Base of the welded chassis of a walk-behind glass lifter. Datum: machine centreline and the rear face of the nose plate; y runs rearward.

- Two rails stand on it, outer faces at x ±205. From y 364 to the rear walls at y 1,064 it fills the space between side plates, inner faces at x ±327.
- Front walls at y 364 close the gaps between rails and side plates. A bulkhead crosses the full width at y 708 to 718. Behind it stand two spine plates, x ±60 to ±72, and the rear walls join them to the side plates.
- Front wheels stand outside the rails and come as near as x ±300.
- Two 31 kg batteries: M8 tie rods at x ±103 and ±309, y 887.
- Two air reservoirs: M8 screws at x ±260, y 387 and 693.
- Charger: M6 screws at x 141, y 137 and 341.
- Pump unit, 21 kg: M10 bolts from below at x ±41, y 469.
- Its upper face is 137 mm above ground; keep 110 mm clear beneath.
- Wet yards, kerb knocks; the charger and pump need air.
- 150 a year.

Everything here hangs on one flat outline, so I cut it by laser from 12 mm S235, which welds easily to the walls around it. The front is 410 mm wide, in line with the rails' outer faces and 95 mm clear of the nearest wheel. Behind y 364 it widens to 654 mm and meets both side plates.

Twelve millimetres gives an M8 thread one and a half diameters, so batteries, reservoirs and charger screw straight into the plate, with no nuts below to be knocked off. It also leaves 125 mm under the plate. The pump unit has its own threads, so its two holes are plain, 11 mm.

Three 30 mm holes let air in and water out between the rails: one across the machine from the charger and two either side of the pump unit. They can't drain the two reservoir bays and the two battery bays, which are walled in all round, so water would stand there. These bays have 12 mm holes of their own, cut with the outline. Each battery bay has one, at x ±90, y 1,000. Each reservoir bay has two, at x ±222 and ±298, y 540, one on either side of the reservoir's foot, which leaves only 3 mm at each end for water to pass. The threaded holes are drilled and tapped after cutting. The plate is powder coated with the finished chassis.

The model, in CadQuery:

```python
"""Floor. Here y = 0 lies 34 mm behind the nose plate's rear face, and z = 0 is the underside."""

import cadquery as cq

CLEAR = {3: 3.4, 4: 4.5, 5: 5.5, 6: 6.6, 8: 9, 10: 11, 12: 13.5, 16: 17.5}
FLOOR_T = 12
WALL = 8
BODY_X = 335
BODY_FRONT = 330
BODY_REAR = 1030
INSIDE_X = BODY_X - WALL
NOSE_X = 205
NOSE_FRONT = -42
NOSE_T = 8
BATTERY_AT = (206, 853)
STRAP_BOLTS = (-103, 103)
PACK_Y, PACK_SCREWS = 435, (-41, 41)
TANK_AT = (260, 506)
TANK_SCREWS = (-153, 153)
CHARGER_AT, CHARGER_SCREWS = (141, 205), (-102, 102)

front = NOSE_FRONT + NOSE_T
half = [(NOSE_X, front), (NOSE_X, BODY_FRONT), (INSIDE_X, BODY_FRONT), (INSIDE_X, BODY_REAR)]

result = (
    cq.Workplane("XY")
    .polyline(half + [(-x, y) for x, y in half[::-1]])
    .close()
    .extrude(FLOOR_T)
    .faces(">Z")
    .workplane(origin=(0, 0, FLOOR_T))
    .pushPoints([(k * BATTERY_AT[0] + x, BATTERY_AT[1]) for k in (1, -1) for x in STRAP_BOLTS])
    .hole(8)
    .pushPoints([(k * TANK_AT[0], TANK_AT[1] + y) for k in (1, -1) for y in TANK_SCREWS])
    .hole(8)
    .pushPoints([(CHARGER_AT[0], CHARGER_AT[1] + y) for y in CHARGER_SCREWS])
    .hole(6)
    .pushPoints([(x, PACK_Y) for x in PACK_SCREWS])
    .hole(CLEAR[10])
    .pushPoints([(-CHARGER_AT[0], CHARGER_AT[1]), (135, TANK_AT[1]), (-135, TANK_AT[1])])
    .hole(30)  # air and drain
    .pushPoints([(k * (TANK_AT[0] + x), TANK_AT[1]) for k in (1, -1) for x in (-38, 38)])
    .hole(12)  # drains on both sides of each reservoir's foot
    .pushPoints([(k * 90, 966) for k in (1, -1)])
    .hole(12)  # drains of the battery bays
)
```
